The top shell closes a folding toy quadcopter, traps its front arms and gives it a sports-car look. Datum: x left and y rearward from the middle, z up from the ground.

- Chassis rim at z 40.5. Half widths: 20.5 at y -60.5, 23.7 at -51, 16 from -14 to 14, 16.5 at 33, 12.8 at 40.8. Two gills on each side, at y 19 and 27 and 2.6 wide at the rim, run on into the shell.
- Chassis seats at z 39 with holes for 1.7 mm tapping screws: (±19, -44.2), in recesses 3.6 wide and 1.2 deep, and (±9.5, 29).
- Front hinge posts, 5.1 mm at the tip, at (±21.5, -30.5), z 39.6 to 43.6. Two motor leads leave each. A landing pushes a post with 55 N along its arm, 38° ahead of square.
- Button, 10.1 mm, at (0, -9.3), top at z 52.1. The shell holds it in by a 12.3 mm flange, whose top is at z 48.1.
- Lamps at (±16, -56.6), about level with the rim.
- Leads inside reach z 48 at about x ±11, z 47 from there out to the front hinges, and z 46 nearer the middle.

Lenses and trim will be drawn to your pockets. Stay below z 55. 200,000 a year.

The shape is all curved skin outside and bosses inside, and 200,000 a year pays for a mould, so it is injection-moulded ABS with a 1.1 mm wall, parted at the rim.

The hinge sockets decide the inside. Each has a 5.22 mm bore, 0.12 mm over the post, in a wall of about 1.3 mm. The 55 N would bend a free-standing tube, so ribs tie it to the screw boss and the side wall, and a buttress stands on the arm's line. The slot for the leads, 2.5 mm wide at the mouth, points across that line, where it weakens the socket least.

The front bosses are 3.5 mm and sit in the chassis recesses, so they locate the shell as well as hold it. A collar guides the button in a 10.35 mm hole. Pockets for lenses and trim are sunk into the roof, and the inside steps down behind them to keep about 1 mm of wall. Windows in the headlight pockets let the lamps through.

CAD program (CadQuery, mm):

```python
"""Top shell."""

import math
import cadquery as cq

FAIR = "fair"  # marks a point of an outline that lies on a smooth curve
WALL = 1.1
RIB = 1.0
DRAFT = math.tan(math.radians(1))
DEEP_DRAFT = math.tan(math.radians(0.7))
STUB_HOLE_D = 1.8  # takes the gate's stub of a piece that is cemented over it
PLAY = 0.25  # on the button's diameter
GAP = 0.1
LEAD_IN = 0.35
SCREW_LENGTH, SCREW_PILOT, SCREW_BOSS = 5, 1.3, 3.5
SEAM_Z = 40.5  # top shell on chassis
WAIST = 16
HAUNCH = 16.5
HAUNCH_Y = 14
CROWN_START, CROWN_STEP = -76, 12
CROWN = (45.0, 48.6, 51.0, 52.3, 52.8, 52.6, 51.9, 50.8, 49.5, 48.1, 46.6)
CROWN_R = 75
NOSE = [(0, -70.8, FAIR), (12.5, -67.8, FAIR), (20.5, -60.5, FAIR), (23.7, -51, FAIR)]
SHOULDER = [*NOSE, (25.7, -39.3, FAIR), (26.8, -29.5), (11.6, -8)]
CABIN = [(WAIST, -24), (WAIST, 18)]
TAIL = [(HAUNCH, 33), (12.8, 40.8)]
HAUNCHES = [(11, 8.6), (14.5, 8.6), (HAUNCH, HAUNCH_Y), *TAIL]
BONNET_EDGE = [(0, -68, FAIR), (11.4, -65.6, FAIR), (17.2, -59.8, FAIR), (20.8, -52, FAIR), (22.3, -41, FAIR), (23, -29.5, FAIR), (22, -18, FAIR), (19, -4)]
BONNET_RUN = (0.65, 0.65, 0.7, 0.65, 0.85, 1.1, 1.1, 1.1)
TAIL_EDGE = [(13, 4), (14.2, 23.5), (12.8, 32.2), (0, 32.8, FAIR)]
TAIL_RUN = (0.7, 0.65, 0.6, 1.3)
SCOOP = cq.Plane(origin=(13.9, -0.5, 47.6), xDir=(0, 1, -0.08), normal=(1, 0.056, 0.7))
CREASE = [(5.8, -62, -0.15), (8.7, -54, 0.5), (11.2, -46, 0.8), (13, -38, 0.75), (13.2, -30, 0.4), (12.2, -22, -0.15)]  # x, y, height
INLAY = [(13.3, -57.6), (14.3, -57.2), (16.3, -50), (20.3, -30.4, 3), (14.3, -13.7), (12.4, -11.1), (12.4, -17), (17.7, -32.2, 3), (14.9, -50)]
INLAY_FLOOR = 1.05
INLAY_PEG, INLAY_PEG_D, INLAY_PEG_Z = (15.7, -22), 1.4, 47.6  # the gate's stub lies on this peg, inside the shell
LAMP = [(11.2, -65.5, 0.6), (12.6, -67.0, 0.6), (20.4, -59.6, 1), (22.6, -52.4, 0.9), (20.2, -52.2, 1.5), (12.9, -60.4, 2)]
LAMP_MOUTH, LAMP_MOUTH_Z = [LAMP[0], (14.2, -68.7, 0.6), (22.4, -60.9, 1), (25, -52.6, 0.9), *LAMP[4:]], 49.5  # the pocket's outer wall leans out, so that its rim is blunt
LAMP_WINDOW = [(13, -64.6, 0.5), (20, -59.2, 0.5), (20.4, -54.2, 0.5), (13.9, -60.9, 0.5)]
LAMP_SILL_Z = 43.7
LENS_FLOOR = 1.4
BONNET_SEAM, BONNET_SEAM_DEEP = [(12.5, -61), (13.1, -61.2), (14.2, -57), (13.6, -56.8)], 0.35  # from the inlay's tip to the headlight
RECESS = [(0, 8.6), (4.4, 8.2), (7.7, 4), (8.2, 4.2), (8.1, 12.8), (9.3, 17.5), (9.2, 21.8), (6.3, 24.4)]
RECESS_FLOOR = cq.Plane(origin=(0, 0, 50), xDir=(1, 0, 0), normal=(0, 0.11, 1))
TAB_W, TAB_Y, TAB_TONGUE, TAB_Z = 10, (23.4, 26.6), (7, 20.4), 47.1
TAB_PEGS, TAB_PEG_D = [(-2.8, 24.9), (2.8, 24.9)], 1.5
GILL_Y, GILL_W, GILL_TOP = (19, 27), 2.2, 43.6
BUTTON_AT, BUTTON_D, BUTTON_TOP = (0, -9.3), 10.1, 52.1
BUTTON_COLLAR_Z = 48.5
SHELL_SCREWS, SHELL_BOSS_Z = [(19, -44.2), (9.5, 29)], 39
HINGE, HEADING, WAY = (21.5, -30.5), -38, -128  # front arm, and the way by which the leads leave the hinge
LEVEL, EAR, PIVOT = 27, 12.6, 4.0
UPPER_POST_D = 5.1
HINGE_PLAY = 0.12
HINGE_WALL = 1.3
LEAD_SLOT = 2.2
SOCKET_BORE = UPPER_POST_D + HINGE_PLAY
SOCKET_D = SOCKET_BORE + 2 * HINGE_WALL + GAP


def polar(r, angle):
    return r * math.cos(math.radians(angle)), r * math.sin(math.radians(angle))


def flip(points):
    return [(-p[0], *p[1:]) for p in points]


def pair(*points):
    """The places on both sides of the craft."""
    return [*points, *flip(points)]


def whole(half):
    """A symmetric outline from its left half."""
    return [*half, *flip([p for p in reversed(half) if p[0]])]


def box(x0, x1, y0, y1, r=0):
    return [(x, y, r) for x, y in ((x0, y0), (x1, y0), (x1, y1), (x0, y1))]


def contour(points, inset=0.0):
    """The edges of a closed outline, in order. A point is a corner (x, y), a rounded corner (x, y, r) or lies on a curve (x, y, FAIR). inset: one size, or one a point."""
    count, spots = len(points), [cq.Vector(*p[:2]) for p in points]
    marks = [p[2] if len(p) > 2 else 0 for p in points]
    insets = inset if isinstance(inset, list) else [inset] * count
    turn = math.copysign(1, sum(spots[k - 1].cross(spots[k]).z for k in range(count)))
    corners = []
    for k, spot in enumerate(spots):
        before = (spot - spots[k - 1]).normalized()
        after = (spots[(k + 1) % count] - spot).normalized()
        inward = cq.Vector(0, 0, turn).cross(before + after)
        inward = inward.normalized() if marks[k] == FAIR else inward * (1 / (1 + before.dot(after)))
        spots[k] = spot = spot + inward * insets[k] if False else spot + inward * insets[k]
        spots[k] = cq.Vector(*points[k][:2])
        if marks[k] in (0, FAIR):
            corners.append([spot])
            continue
        half = math.acos(before.dot(after)) / 2
        r = max(marks[k] - insets[k] * math.copysign(1, turn * before.cross(after).z), 0.2)
        corners.append([
            spot - before * (r * math.tan(half)),
            spot + (after - before).normalized() * (r * (1 / math.cos(half) - 1)),
            spot + after * (r * math.tan(half)),
        ])
    first = next(k for k in range(count) if marks[k] != FAIR)
    edges, run = [], [corners[first][-1]]
    for k in [(first + step) % count for step in range(1, count + 1)]:
        run.append(corners[k][0])
        if marks[k] != FAIR:
            edges.append(cq.Edge.makeSpline(run) if len(run) > 2 else cq.Edge.makeLine(*run))
            if len(corners[k]) == 3:
                edges.append(cq.Edge.makeThreePointArc(*corners[k]))
            run = [corners[k][-1]]
    return edges


def outline(points, inset=0.0, z=0.0):
    """The outline as a face at height z."""
    face = cq.Face.makeFromWires(cq.Wire.assembleEdges(contour(points, inset)))
    return face.moved(cq.Location((0, 0, z)))


def flank(lower, upper):
    """The face between two matching edges: a true plane or cone where it is one."""
    a, b, c, d = lower.startPoint(), lower.endPoint(), upper.endPoint(), upper.startPoint()
    if lower.geomType() == "LINE" and (b - a).normalized().cross((c - d).normalized()).Length < 1e-9:
        return cq.Face.makeFromWires(cq.Wire.makePolygon([a, b, c, d], close=True))
    if lower.geomType() == "CIRCLE":
        center, top = lower.arcCenter(), upper.arcCenter()
        if (top - center).cross(cq.Vector(0, 0, 1)).Length < 1e-7:
            axis = (a - center).cross(lower.tangentAt(0))
            angle = math.degrees(lower.Length() / lower.radius())
            section = cq.Face.makeFromWires(cq.Wire.makePolygon([center, a, d, top], close=True))
            sector = cq.Solid.revolve(section, angle, center, center + axis)
            return next(face for face in sector.Faces() if face.geomType() != "PLANE")
    return cq.Face.makeRuledSurface(lower, upper)


def ruled(points, *levels):
    """A ruled loft of an outline through levels (height, inset)."""
    rings = [[edge.moved(cq.Location((0, 0, z))) for edge in contour(points, inset)] for z, inset in levels]
    flanks = [flank(*edges) for rows in zip(rings, rings[1:]) for edges in zip(*rows)]
    ends = [cq.Face.makeFromWires(cq.Wire.assembleEdges(ring)) for ring in (rings[0], rings[-1])]
    return cq.Solid.makeSolid(cq.Shell.makeShell([ends[0], *flanks, ends[1]]))


def rise(points, *levels):
    return cq.Workplane(obj=ruled(points, *levels))


def group(solids):
    return cq.Workplane(obj=cq.Compound.makeCompound(solids))


def pad(points, root, tip, draft=DRAFT, inset=0.0, both=False):
    """A rib, wall or pocket that has the outline's size at its tip and grows toward its root by the draft."""
    shapes = (points, flip(points)) if both else (points,)
    if draft:
        return group([ruled(shape, (root, inset - draft * abs(tip - root)), (tip, inset)) for shape in shapes])
    return group([cq.Solid.extrudeLinear(outline(shape, inset, root), cq.Vector(0, 0, tip - root)) for shape in shapes])


def post(places, d, root, tip, draft=DRAFT):
    """Round bosses or cored holes of diameter d at the tip."""
    height, low = abs(tip - root), min(root, tip)
    if not draft:
        return group([cq.Solid.makeCylinder(d / 2, height, cq.Vector(x, y, low)) for x, y in places])
    radii = (d / 2 + draft * height, d / 2)[::1 if tip > root else -1]
    return group([cq.Solid.makeCone(*radii, height, cq.Vector(x, y, low)) for x, y in places])


def lead_in(places, d, mouth):
    """The chamfer at the mouth of a bore that runs up."""
    return post(places, d, mouth, mouth + LEAD_IN, 1)


def on_arm(along, beside, heading=HEADING):
    """A place in plan, measured from the left arm's hinge along and across the heading."""
    (ax, ay), (bx, by) = polar(along, heading), polar(beside, heading + 90)
    return HINGE[0] + ax + bx, HINGE[1] + ay + by


def roof_z(x, y):
    row, t = divmod((y - CROWN_START) / CROWN_STEP, 1)
    a, b, c, d = (CROWN[min(max(int(row) + k, 0), len(CROWN) - 1)] for k in (-1, 0, 1, 2))
    return b + t * (c - a + t * (2 * a - 5 * b + 4 * c - d + t * (3 * (b - c) + d - a))) / 2 - x * x / (2 * CROWN_R)


def roof(depth):
    """All that lies at least depth under the crowned roof."""
    sections = []
    for k, z in enumerate(CROWN):
        edge = z - depth - 32 ** 2 / (2 * CROWN_R)
        sections.append(
            cq.Workplane("XZ", origin=(0, CROWN_START + k * CROWN_STEP, 0))
            .bezier([(-32, edge), (0, 2 * (z - depth) - edge), (32, edge)])
            .lineTo(32, 25)
            .lineTo(-32, 25)
            .close()
            .val()
        )
    return cq.Workplane(obj=cq.Solid.makeLoft(sections))


def bevel(front, depth):
    """All that lies at least depth under the bevel round the bonnet or round the tail."""
    edge, runs = (BONNET_EDGE, BONNET_RUN) if front else (TAIL_EDGE, TAIL_RUN)
    rows = whole([(*p[:2], run) for p, run in zip(edge, runs)])
    return rise(whole(edge), *[(z, [(z - roof_z(x, y)) * run + depth * math.hypot(1, run) for x, y, run in rows]) for z in (SEAM_Z - 3, 53.5)])


def bonnet(depth):
    return bevel(True, depth).intersect(roof(depth))


def skin(depth):
    """The top shell as one solid, or the room that lies depth inside it."""
    levels = [(z, depth + (z - SEAM_Z) * DRAFT) for z in (SEAM_Z - (1 if depth else 0), 53.2)]
    shoulders = rise(whole(SHOULDER), *levels).intersect(bevel(True, depth))
    scoop = cq.Workplane(SCOOP).workplane(offset=-depth).rect(80, 40).extrude(20 + depth)
    cabin = rise(whole(CABIN), *levels).cut(scoop).cut(scoop.mirror("YZ"))
    return (
        rise(whole(HAUNCHES), *levels)
        .intersect(bevel(False, depth))
        .union(cabin)
        .union(shoulders)
        .intersect(roof(depth))
    )


def sunk(points, inset, floor, sill=SEAM_Z):
    """All over an outline, on both sides, that lies less than floor under the bonnet."""
    return pad(points, sill, 56, draft=0, inset=inset, both=True).cut(bonnet(floor))


def lamp_pockets():
    pockets = [
        cq.Solid.makeLoft([outline(sill, z=LAMP_SILL_Z).outerWire(), outline(mouth, z=LAMP_MOUTH_Z).outerWire()], True)
        for sill, mouth in ((LAMP, LAMP_MOUTH), (flip(LAMP), flip(LAMP_MOUTH)))
    ]
    return group(pockets).cut(bonnet(LENS_FLOOR))


def recess(*levels):
    return cq.Workplane(obj=ruled(whole(RECESS), *levels).moved(cq.Location(RECESS_FLOOR)))


def tab_outline():
    (tongue_w, tongue_y), (front, back) = TAB_TONGUE, TAB_Y
    return whole([(tongue_w / 2, tongue_y, 0.8), (tongue_w / 2, front), (TAB_W / 2, front), (TAB_W / 2, back)])


def shell_room(wall):
    """The inside of the top shell, which steps down behind each groove, pocket and recess."""
    return (
        skin(wall)
        .cut(sunk(INLAY, -GAP - wall * 0.9, INLAY_FLOOR + wall * 0.9))
        .cut(sunk(LAMP, -wall * 0.9, LENS_FLOOR + wall * 0.9, LAMP_SILL_Z - wall))
        .cut(recess((-wall, -wall * 0.5), (2.2, -wall * 0.5 - 2.2)))
        .cut(pad(box(-TAB_W / 2, TAB_W / 2, TAB_TONGUE[1], TAB_Y[1]), 52, TAB_Z - wall, inset=-GAP - wall))
    )


hinge_x, hinge_y = HINGE
socket_z = LEVEL + EAR + 0.15
socket_end = LEVEL + EAR + PIVOT + GAP

# Screw bosses, and the sockets of the front hinges. Each is ribbed to boss and wall, and a buttress takes the push of a landing
bosses = post(pair(HINGE), SOCKET_D, 52, socket_z, DEEP_DRAFT)
for (x, y), width in ((SHELL_SCREWS[0], RIB), ((hinge_x + 4.4, hinge_y + 0.4), 2.6)):
    dx, dy = polar(width / 2, math.degrees(math.atan2(y - hinge_y, x - hinge_x)) + 90)
    rib = [(hinge_x + dx, hinge_y + dy), (x + dx, y + dy), (x - dx, y - dy), (hinge_x - dx, hinge_y - dy)]
    bosses = bosses.union(pad(rib, 52, SEAM_Z + 1, draft=DEEP_DRAFT, both=True))
foot = [on_arm(along, beside) for along, beside, _ in box(-4.6, -3, -RIB / 2, RIB / 2)]
head = [on_arm(along, beside) for along, beside, _ in box(-11, -3, -RIB / 2, RIB / 2)]
buttress = cq.Workplane(obj=cq.Solid.makeLoft([outline(foot, z=SEAM_Z).outerWire(), outline(head, -0.14, 52).outerWire()], True))
bosses = bosses.union(buttress).union(buttress.mirror("YZ"))

# Bores for the upper posts with their lead-ins, and the slots for the motor leads
lead_slot = [on_arm(along, beside, WAY) for along, beside, _ in box(0, 4.6, -LEAD_SLOT / 2, LEAD_SLOT / 2)]
bosses = (
    bosses.cut(post(pair(HINGE), SOCKET_BORE, socket_z, socket_end, DEEP_DRAFT))
    .cut(post(pair(HINGE), SOCKET_BORE - 0.3, socket_end, 52, DEEP_DRAFT))
    .cut(lead_in(pair(HINGE), SOCKET_BORE + GAP / 2, socket_z))
    .cut(pad(lead_slot, socket_z, 52, draft=DEEP_DRAFT, both=True))
    .union(post(pair(SHELL_SCREWS[0]), SCREW_BOSS, 52, SHELL_BOSS_Z))
    .intersect(bonnet(WALL / 2))
    .union(post(pair(SHELL_SCREWS[1]), SCREW_BOSS, roof_z(*SHELL_SCREWS[1]) - 0.6, SHELL_BOSS_Z))
)

# Pilot holes for tapping screws, with a lead-in
bosses = (
    bosses.cut(post(pair(*SHELL_SCREWS), SCREW_PILOT, SHELL_BOSS_Z, SHELL_BOSS_Z + SCREW_LENGTH - 0.3, 0))
    .cut(post(pair(*SHELL_SCREWS), SCREW_PILOT, SHELL_BOSS_Z, SHELL_BOSS_Z + 0.25, 0.8))
    .cut(post(pair(*SHELL_SCREWS), 1.1, SHELL_BOSS_Z + 4, SHELL_BOSS_Z + 8))
)

# Guide collar of the button, and the frames round the gills
gill_frame = rise(
    box(HAUNCH - 0.8, HAUNCH + 0.8, GILL_Y[0] - 3, GILL_Y[1] + 3),
    (SEAM_Z, 0), (GILL_TOP + 0.6, 0.1), (GILL_TOP + 1.5, 0.7),
)
bosses = (
    bosses.union(post([BUTTON_AT], BUTTON_D + PLAY + 2 * RIB, BUTTON_TOP - 0.6, BUTTON_COLLAR_Z))
    .union(gill_frame)
    .union(gill_frame.mirror("YZ"))
)

# Inlay grooves, the seams that run on from them, and headlight pockets with their windows
openings = (
    sunk(INLAY, -GAP, INLAY_FLOOR)
    .union(lamp_pockets())
    .union(sunk(BONNET_SEAM, 0, BONNET_SEAM_DEEP))
    .union(post(pair(INLAY_PEG), INLAY_PEG_D + 3 * GAP, INLAY_PEG_Z, 52, 0))
    .union(post(pair(SCOOP.origin.toTuple()[:2]), STUB_HOLE_D, SEAM_Z + 3, 52, 0))
    .union(pad(LAMP_WINDOW, SEAM_Z + 1, 52, draft=0, both=True))
)

# Rear deck: recess, seat of the tab, and the button's hole
openings = (
    openings.union(recess((0, 0), (3, -2.1)))
    .union(pad(tab_outline(), TAB_Z, 52, draft=0, inset=-GAP))
    .union(post(TAB_PEGS, TAB_PEG_D + GAP, TAB_Z - 2, TAB_Z, 0))
    .union(post([BUTTON_AT], BUTTON_D + PLAY, BUTTON_COLLAR_Z, 53, DEEP_DRAFT))
    .union(lead_in([BUTTON_AT], BUTTON_D + PLAY + GAP, BUTTON_COLLAR_Z))
)
for y in GILL_Y:
    gill = box(HAUNCH - 2, HAUNCH + 1.6, y - GILL_W / 2, y + GILL_W / 2)
    openings = openings.union(pad(gill, SEAM_Z, GILL_TOP, draft=0.04, both=True))

crease = cq.Workplane(obj=cq.Solid.makeLoft([
    cq.Wire.makePolygon(
        [cq.Vector(u, y, roof_z(u, y) + lift) for u, lift in ((x / 4, -0.25), (x + 1, -0.25), (x - 0.5, h))],
        close=True,
    )
    for x, y, h in CREASE
]))

result = (
    skin(0)
    .cut(shell_room(WALL))
    .union(bosses)
    .union(crease)
    .union(crease.mirror("YZ"))
    .cut(openings)
)
```
